- Job: carries a small quadcopter on the floor and ties its lower frame to its upper guard ring. 400,000 a year.
- Datum: x outward from the rotor's axis, y up from the floor.
- Both neighbours are level plates, 1.2 mm thick (up to 1.32). Their undersides lie at y = 14.6 and y = 39.3.
- Each plate has a radial slot 1.35 mm wide, open at x = 41.5 and ending at x = 39.4. Behind it is an eye 2.2 mm wide: x = 35.6 to 36.6 in the lower plate, and from 36.6 inward, open to the ring's inside, in the upper.
- The upper ring can be twisted by hand; the lower plate stays flat.
- Blade tips pass at x = 32.5.
- Load: 11 N upward at the foot. A hard landing may lean the leg outward by about 20°; it must stay on.
- Room: x up to 60, y up to 50.
- The buyer fits it without tools or glue.

The slots take a flat piece on edge, so I rout post and leg in one from 1.2 mm FR4.

Two slots face inward, each with a tooth above it that drops into the plate's eye. With the foot at x = 48.4, the landing moment is 11 × 9 = 99 N·mm. Over the 24.7 mm between the plates that is a pair of 4 N, which pulls the lower joint outward. The lower tooth is therefore 0.8 mm deep. The upper is only 0.45, so the ring can twist past it.

The leg goes in leaning 38° outward, well past the 20° of a landing, and swings upright. Roof and stop of each slot are cut clear for the leaning plate, and corners are relieved with the 0.5 mm cutter radius.

The tooth's nose ends at x = 35.5, 3 mm from the blades. A long slot and three 3 mm holes lighten the piece, and the foot is rounded to 2.4 mm.

The part in build123d (millimetres):

```python
"""Leg. Post and leg in one, drawn lying: x from the rotor's axis, y over the floor."""

import math
from build123d import *

ROUTER_R = 0.5
LAP_PLAY = 1 / 8  # of a plate's thickness, as laminate comes up to a tenth over size
HOOK_AT, HOOK_EYE = 2.8, 1  # the eye in a plate for a leg's tooth
LOW_TOOTH, LOW_HEEL, LOW_TILT = 0.8, 1.2, 38  # a leg hooks into the frame leaning outward, further than a landing leans it, and swings upright
TOP_TOOTH, TOP_HEEL, TOP_TILT = 0.45, 1, 20  # the guard's ring twists past this tooth
LOW_CUTS, TOP_CUTS = [(-0.25, 0.4), (-0.2, 0.75), (-0.8, 1.7)], [(-0.25, 0.4)]  # from a slot's stop: the router clears the way of the leaning plate's edges
CATCH_PLAY = 0.05  # half the gap between a tooth and the near edge of its eye
SHEET = 1.2
FRAME_Z = 14.6
GUARD_Z = 39.3
LAP_R = 39.4
LEG_IN, LEG_OUT, LEG_TOP, LEG_HIP = 36.5, 41.2, 42.8, 11.3
FOOT_AT, FOOT_R = 48.4, 2.4
LEG_HOLES, LEG_HOLE_D = [(42, 12.5), (45.8, 9.4), (48.4, 5.3)], 3
POST_SLOT_W, POST_SLOT_LOW, POST_SLOT_TOP = 2.6, 18.3, 37.3


def polar(radius, angle, centre=(0, 0)):
    return (centre[0] + radius * math.cos(math.radians(angle)), centre[1] + radius * math.sin(math.radians(angle)))


def inside_corners(outline):
    """The sharp corners of a sketch in the making that a router has to leave round."""
    face, found = outline.face(), []
    ends = [end for edge in face.edges() for end in ((edge @ 0, edge % 0), (edge @ 1, -(edge % 1)))]
    for corner in face.vertices():
        between = sum((way for at, way in ends if (at - Vector(corner)).length < 1e-4), Vector())
        if between.length > 0.15 and not face.is_inside(Vector(corner) + between.normalized() * 0.05):
            found.append(corner)
    return found


RELIEF = polar(ROUTER_R - 0.02, 20)  # from a square inside corner to the centre of the cut that clears it


def slot_width(sheet):
    return sheet * (1 + LAP_PLAY)


def leg_hook(depth):
    """The nose on the upper jaw of a leg's slot. The origin is the slot's stop, on the plate's underside. In the lower plate its ramp lies on the far edge of the eye."""
    tooth, land, past = SHEET - depth, 0.25, 0.1
    nose = (-HOOK_AT - HOOK_EYE - past, SHEET + past * depth / (HOOK_EYE - land))
    with BuildSketch() as hook:
        Polygon((-1, tooth), (-1, LEG_TOP - GUARD_Z), (LEG_IN - LAP_R, LEG_TOP - GUARD_Z), (nose[0], 2.2), nose, (-HOOK_AT - land, tooth), align=None)
    return hook.sketch


def leg_slot(depth, heel, tilt, cuts):
    """Behind its heel the lower jaw falls away, and roof and stop leave room for the plate to lean until the tooth has passed over it."""
    back, top, tooth = -HOOK_AT - 2 * CATCH_PLAY, slot_width(SHEET), SHEET - depth
    mouth = polar(-4, tilt, (-heel, 0))
    with BuildSketch() as slot:
        Polygon((0, 0), (0, top), (back, top), (back, tooth), (mouth[0], tooth), mouth, (-heel, 0), align=None)
        with Locations(Location((back, tooth), tilt)):
            Rectangle(HOOK_AT, SHEET, align=(Align.MIN, Align.MAX))
        with Locations(*cuts, (-RELIEF[0], top), (back + RELIEF[0], top - RELIEF[1])):
            Circle(ROUTER_R)
    return slot.sketch


low, high = (LAP_R, FRAME_Z), (LAP_R, GUARD_Z)
with BuildPart() as leg:
    with BuildSketch() as side:
        with BuildLine():
            post = Polyline((LEG_IN, LEG_HIP), (LEG_IN, LEG_TOP), (LEG_OUT, LEG_TOP), (LEG_OUT, 25))
            thigh = TangentArc(post @ 1, (48.2, 11.9), tangent=(0, -1))
            knee = TangentArc((FOOT_AT + FOOT_R, 7.2), thigh @ 1, tangent=(0, 1))
            shin = Line(knee @ 0, (FOOT_AT + FOOT_R, FOOT_R))
            foot = ThreePointArc(shin @ 1, (FOOT_AT, 0), (FOOT_AT - FOOT_R, FOOT_R))
            ham = TangentArc(foot @ 1, (41.6, 9), tangent=(0, 1))
            Line(ham @ 1, post @ 0)
        make_face()
        fillet(side.vertices().group_by(Axis.X)[0].sort_by(Axis.Y)[0], 1)
        with Locations(low):
            add(leg_hook(LOW_TOOTH))
        with Locations(high):
            add(leg_hook(TOP_TOOTH))
        fillet(side.vertices().group_by(Axis.Y)[-1], 1)
        with Locations(((LEG_IN + LEG_OUT) / 2, (POST_SLOT_LOW + POST_SLOT_TOP) / 2)):
            RectangleRounded(POST_SLOT_W, POST_SLOT_TOP - POST_SLOT_LOW, 1, mode=Mode.SUBTRACT)
        with Locations(*LEG_HOLES):
            Circle(LEG_HOLE_D / 2, mode=Mode.SUBTRACT)
        with Locations(low):
            add(leg_slot(LOW_TOOTH, LOW_HEEL, LOW_TILT, LOW_CUTS), mode=Mode.SUBTRACT)
        with Locations(high):
            add(leg_slot(TOP_TOOTH, TOP_HEEL, TOP_TILT, TOP_CUTS), mode=Mode.SUBTRACT)
        fillet([v for v in inside_corners(side) if abs(v.X - LEG_IN) < 0.01], 1)
    extrude(amount=SHEET)

result = leg.part
```
